On top of a robot's upright 7 mm neck shaft sits the joint about which the head nods; sizes are from the middle of its level 5 mm tilt pin. The shaft ends 8 below, with a flat on its front 15 below, 3 from its axis; the head's bearing flanges stand 12.2 apart about the pin; a fixed post ends 32 below; a balance spring hooks on an M4 post 13 above; and a push rod's M3 ball end needs an anchor 20 from the pin, 35° above the rearward level, on a face 2 to the robot's right. The head tilts 25° each way, and a 50 N knock up to 130 above the pin drives its hard stop against this part about 17 below with some 370 N. A hundred a year are needed.

The knock decides the material: it puts 50 N × 145 mm = 7.3 N m into the shaft's socket. I mill the knuckle from 6061-T6 bar and anodise it black.

The body is 12 mm wide, so it runs between the bearing flanges with 0.1 mm at each side. It is 16 mm deep and rounded about the pin, and reaches 22 below it. That gives the shaft a socket 14 mm long, and leaves 10 mm above the post. An M4 set screw from the front bears on the shaft's flat.

The stem's front and rear faces are upright, and plain there but for that screw's hole, since the head's stops land on them.

A second M4 thread runs from the top down to the pin. The spring's post screws in there and its tip locks the pin, so one part does two jobs.

The tail that anchors the push rod is only 4 mm thick and lies at one side. This puts its face where the ball end needs it.

The part in OpenSCAD (millimetres):

```openscad
// Tilt knuckle. On top of the pan shaft: it carries the tilt pin, and its tail anchors the push rod.

$fn = 96;
eps = 0.01;

PAN_BEARING = [7, 14, 5];
KNUCKLE_W = 12;
KNUCKLE_R = 8;
KNUCKLE_DROP = 22;
SHAFT_END = -8;
KNUCKLE_SCREW = [4, 5];
KNUCKLE_SCREW_Z = -15;
TAIL_T = 4;
EYE_R = 4;
PIN_D = 5;
CRANK = 20;
CRANK_ANGLE = 35;
WEB_FILLET = 6;

function polar(r, a) = r * [cos(a), sin(a)];

TAIL = polar(CRANK, CRANK_ANGLE);
PIN_SEAT = PIN_D + 0.02;
SHAFT_SEAT = PAN_BEARING[0] + 0.01;

module stem_outline() {
    circle(KNUCKLE_R);
    translate([-KNUCKLE_R, -KNUCKLE_DROP])
        square([2 * KNUCKLE_R, KNUCKLE_DROP]);
}

module tail_outline() {
    corner = [KNUCKLE_R, SHAFT_END];
    eye_start = TAIL + polar(EYE_R, -CRANK_ANGLE);
    run = eye_start - corner;
    bend = atan2(run[0], run[1]);  // web's lean from the vertical
    start_y = SHAFT_END - WEB_FILLET * tan(bend / 2);
    center = [KNUCKLE_R + WEB_FILLET, start_y];
    steps = 16;

    stem_outline();
    hull() {
        circle(KNUCKLE_R);
        translate(TAIL) rotate(-CRANK_ANGLE) circle(EYE_R);
    }
    // web under the crank, filleted into the stem
    polygon(concat(
        [[0, 0], [0, start_y]],
        [for (i = [0:steps]) center + polar(WEB_FILLET, 180 - bend * i / steps)],
        [eye_start, TAIL]
    ));
}

// Profile in YZ, extruded along +x from the knuckle's side
module side(t) {
    translate([-KNUCKLE_W / 2, 0, 0])
        rotate([90, 0, 90])
            linear_extrude(t)
                children();
}

difference() {
    union() {
        side(KNUCKLE_W) stem_outline();
        side(TAIL_T) tail_outline();
    }

    // tilt pin and push rod holes
    translate([-eps, 0, 0])
        side(KNUCKLE_W + 2 * eps) {
            circle(d = PIN_SEAT);
            translate(TAIL) circle(1.5);
        }

    // pan shaft seat
    translate([0, 0, SHAFT_END - KNUCKLE_DROP])
        cylinder(d = SHAFT_SEAT, h = KNUCKLE_DROP);

    // screws onto the shaft and the pin
    translate([0, 0, KNUCKLE_SCREW_Z])
        rotate([90, 0, 0])
            cylinder(d = KNUCKLE_SCREW[0], h = KNUCKLE_R + 1);
    cylinder(d = KNUCKLE_SCREW[0], h = KNUCKLE_R + 1);
}
```
